This plate carries the rear end of a 48 kg indoor robot on two swivel casters. Positions are in mm from the midpoint between the drive wheels, x across and y rearward.

- Casters below: M5, 46 x 46 pattern, centred at (±97, 172); their wheels trail 20 mm.
- Deck posts above, 14 mm diameter, M6: (±126, 102). Spacer below, M6: (0, 204).
- Battery tray above, M5: (±45, 92) and (±45, 140).
- Charging block below, M5: (±43, 234).
- Floor-sensor brackets above, M4: (±107.7, 194) and (±81.4, 203.6).
- Two 20 mm battery straps pass down at x = ±30, just behind the pack's rear face at y = 164.
- Tyres fill x = 130 to 176 up to y = 85. Stay within x = ±150 and y = 50 to 255.
- Worst load: the robot's whole weight, 471 N, on the two casters.
- Dry indoor use, 300 a year.

Everything here fastens to one level, so a flat plate does the job. It is laser cut from 6 mm mild steel, drilled and tapped in a jig, and zinc plated.

With the wheels trailing rearward, the full 471 N acts 90 mm behind the posts, so the moment is 42 N m. Across 267 mm of net width that gives about 26 MPa on average. It is higher close to the two posts, but the steel stands 235 MPa, and the spacer takes part of the load. The thickness also lets the M5 caster screws bite 5 mm, so no nuts are needed.

The outline follows its fixings. Two wings reach out to the posts, and their front edges lie at y = 91, which leaves 6 mm to the tyre. Behind the casters the sides taper to the charging block. The strap slots are 24 x 6 mm and start 0.5 mm ahead of the pack's rear face, so the straps run straight down it. All outer corners have a 5 mm radius.

The model, in FreeCAD:

```python
"""Rear caster plate."""

import FreeCAD as App
import Part
from FreeCAD import Vector

CLEAR = {3: 3.4, 4: 4.5, 5: 5.5, 6: 6.6}  # ISO 273 clearance holes
PLATE_T = 5
BAY_T = 6
CASTER_H = 94
CASTER_HOLES = 46
REAR_CASTER, FRONT_CASTER = (97, 172), (74, 106)  # as far out as the wheels can swing inside the skirt
CASTER_TOP = CASTER_H + BAY_T
BAY_EDGES, BAY_HALF, BAY_WING = (78, 58), 115, [(126, 91), (140, 91), (140, 120)]  # inner edges: rear, front
BAY_ENDS = [(130, 204), (55, 243)], [(108, 158), (55, 176)]
CORNER_POST, FRONT_POST, SPACERS = (126, 102), (0, -163), [(0, 204), (0, -140)]
UPPER_Z = 230
UPPER_TOP = UPPER_Z + PLATE_T
BATTERY, BATTERY_Y = (124, 200, 70), 64  # the pack slides out rearward, with the rear skirt off
BATTERY_REAR = BATTERY_Y + BATTERY[1] / 2
TRAY_SCREWS = [(x, y) for x in (-45, 45) for y in (92, 140)]
STRAP_X = 30
STRAP_SLOT = (24, 6)
DROP_SCREW = (14, -13)
FRONT_DROP, REAR_DROP = (66, -122, 14), (99, 211, 20)  # the bracket's bend, and how far it is turned outward
DOCK_SCREW = (43, 234)


def grid(across, along):
    return [(x * across / 2, y * along / 2) for x in (-1, 1) for y in (-1, 1)]


def holes(shape, points, diameter):
    """Round openings through the plate in hand."""
    return shape.cut([Part.makeCylinder(diameter / 2, BAY_T + 2, Vector(x, y, -1)) for x, y in points])


def upright_edges(shape):
    return [e for e in shape.Edges if e.BoundBox.ZLength > BAY_T / 2]


Z = Vector(0, 0, 1)
DROP_BRACKETS = [App.Placement(Vector(side * FRONT_DROP[0], FRONT_DROP[1], UPPER_TOP), App.Rotation(Z, 180 + side * FRONT_DROP[2])) for side in (1, -1)]
DROP_BRACKETS += [App.Placement(Vector(side * REAR_DROP[0], REAR_DROP[1], CASTER_TOP), App.Rotation(Z, -side * REAR_DROP[2])) for side in (1, -1)]
CORNER_POSTS = [(flip * x, flip * CORNER_POST[1]) for flip in (1, -1) for x in (CORNER_POST[0], -CORNER_POST[0])]
POSTS = CORNER_POSTS + [FRONT_POST]
DROP_HOLES = [(side * DROP_SCREW[0], DROP_SCREW[1]) for side in (1, -1)]
DROP_SCREWS = [tuple(bracket.multVec(Vector(x, y, 0)))[:2] for bracket in DROP_BRACKETS for x, y in DROP_HOLES]
CASTERS = [(flip * side * x, flip * y) for flip, (x, y) in ((1, REAR_CASTER), (-1, FRONT_CASTER)) for side in (1, -1)]
CASTER_SCREWS = [(x + across, y + along) for x, y in CASTERS for across, along in grid(CASTER_HOLES, CASTER_HOLES)]
DOCK_SCREWS = [(side * DOCK_SCREW[0], DOCK_SCREW[1]) for side in (1, -1)]


def in_bay(side, points):
    """Those of the points that lie in the rear bay (1) or the front one (-1)."""
    return [(x, y) for x, y in points if side * y > 0]


def bay_floor(side):
    """Two casters are under it. It carries the deck on two corner posts, and its outer edge is tied to the base plate by a spacer."""
    half = [(BAY_HALF, BAY_EDGES[side < 0]), *BAY_WING, *BAY_ENDS[side < 0]]
    outline = [Vector(side * x, side * y, 0) for x, y in half + [(-x, y) for x, y in reversed(half)]]
    floor = Part.Face(Part.makePolygon(outline + outline[:1])).extrude(Vector(0, 0, BAY_T))
    floor = floor.makeFillet(5, upright_edges(floor))
    floor = holes(floor, in_bay(side, POSTS + SPACERS), CLEAR[6])
    return holes(floor, in_bay(side, CASTER_SCREWS), 5)


plate = bay_floor(1)
for side in (1, -1):
    corner = Vector(side * STRAP_X - STRAP_SLOT[0] / 2, BATTERY_REAR - 0.5, -1)
    slot = Part.makeBox(*STRAP_SLOT, BAY_T + 2, corner)
    plate = plate.cut(slot.makeFillet(1, upright_edges(slot)))
plate = holes(plate, DOCK_SCREWS + TRAY_SCREWS, 5)
plate = holes(plate, in_bay(1, DROP_SCREWS), 4)

result = plate
Part.show(result)
```
